A robot's mop carrier slides on from behind and is held by two thumb latches, one on each side. I need the latch: 600,000 a year, two per robot.

Datum: midway between the latches, at mid-height of their room; x forward, y outward. The room is 12 mm wide in x and 9.4 mm high. Its front wall ends at y 20. A 3 mm peg crosses it at y 13. A spring between the latches, 5 mm in diameter and 14 mm long, pushes each outward with 2.4 N.

A fixed tooth on the robot reaches in to y 26, with its front face at x 13 and a ramp at its rear. It covers heights from −2.5 up. The latch must snap past it, then hold 15 N of rearward pull. A pinch of 2.5 mm inward must free it. The thumb may find it up to y 34. The carrier's rear edge runs straight across there, at about x 7. Expect wet, dirty fingers.

One moulding should serve both sides. The latch is therefore symmetrical about its middle plane, and turned over it becomes the other hand. The mould parts on that plane, and ABS is tough enough.

The body is 11.4 mm wide and 9 mm high, so it slides in the room with 0.2 to 0.3 mm a side. A slot round the peg sets the 2.5 mm stroke, and a shallow pocket seats the spring.

A finger reaches forward, past the end of the room's front wall. Its barb stands out to y 27.6, so it overlaps the tooth's front face by 1.6 mm, and the stroke frees it with 0.9 mm to spare. A ramp on the nose pushes the latch inward as the carrier slides on. At 15 N the finger, 4 × 2.8 mm, sees about 9 MPa in pull and bending.

The thumb face slants forward and outward, to meet a thumb that comes from behind, and has three grooves for wet fingers. Behind it the body is cored out, which leaves walls of 2 to 2.6 mm, and 1.3 mm under the grooves. Beside the peg's slot the body stays 3.7 mm thick, and between slot and pocket 4.3 mm. It may sink a little there, which is hidden in the room and only adds play.

The part in FreeCAD (millimetres):

```python
"""Mop latch. A slider about its own middle plane, with its peg's slot at y = 13 and its finger toward +x."""

import math

import FreeCAD as App
import Part
from FreeCAD import Vector

DRAFT = 1
LATCH_PEG = (-160, 13)
LATCH_SEAT = 7
LATCH_OUT = (25.5, 33)
LATCH_TRAVEL = 2.5
LATCH_HALF = 4.5


def outline(points, z, inset=0):
    """A counter-clockwise polygon at z, its sides moved in by inset; a third number rounds that corner."""
    corners = []
    for i, point in enumerate(points):
        before, after = points[i - 1], points[(i + 1) % len(points)]
        p = Vector(point[0], point[1], z)
        u = (p - Vector(before[0], before[1], z)).normalize()
        v = (Vector(after[0], after[1], z) - p).normalize()
        inward = (v - u) * (1 / u.cross(v).z)
        p = p + inward * inset
        if len(point) == 3:
            radius = point[2] - inset
            setback = radius * math.tan(u.getAngle(v) / 2)
            centre = p + inward * radius
            middle = centre + (p - centre).normalize() * radius
            corners.append((p - u * setback, middle, p + v * setback))
        else:
            corners.append((p,))

    edges = []
    for i, corner in enumerate(corners):
        if len(corner) == 3:
            edges.append(Part.Arc(*corner).toShape())
        edges.append(Part.LineSegment(corner[-1], corners[(i + 1) % len(corners)][0]).toShape())
    return Part.Wire(edges)


def rect(x0, x1, y0, y1):
    return [(x0, y0), (x1, y0), (x1, y1), (x0, y1)]


def prism(points, z0, z1, draft=DRAFT):
    """The outline at z0, extruded to z1; draft narrows it toward z1."""
    inset = abs(z1 - z0) * math.tan(math.radians(draft))
    return Part.makeLoft([outline(points, z0), outline(points, z1, inset)], True, True)


peg, (outer, inner) = LATCH_PEG[1], LATCH_OUT
thumb = lambda x: (outer + inner) / 2 + (inner - outer) * x / 11.4

body = [(-5.7, 5), (5.7, 5), (5.7, inner, 1), (-5.7, outer, 2)]
finger = [(4, 22.8), (17.5, 22.8), (17.5, 25.6), (13.6, 27.6), (13.2, 27.6), (13.2, 25.6), (4, 25.6)]
latch = prism(body, 0, LATCH_HALF).multiFuse([
    prism(body, 0, -LATCH_HALF),
    Part.Face(outline(finger, -2)).extrude(Vector(0, 0, 4)),
]).removeSplitter()

pockets = [
    rect(-2, 2, peg - 1.65, peg + LATCH_TRAVEL + 1.55),
    rect(-2.8, 2.8, 0, LATCH_SEAT + 0.08),
    [(-3.7, 19.5), (3.7, 19.5), (3.7, thumb(3.7) - 2.8), (-3.7, thumb(-3.7) - 2.8)],
]
pockets += [rect(x - 0.6, x + 0.6, thumb(x) - 0.8, inner + 2) for x in (-2.5, 0, 2.5)]
for end in (LATCH_HALF, -LATCH_HALF):
    latch = latch.cut([prism(pocket, end, 0) for pocket in pockets])

result = latch.removeSplitter()
Part.show(result)
```
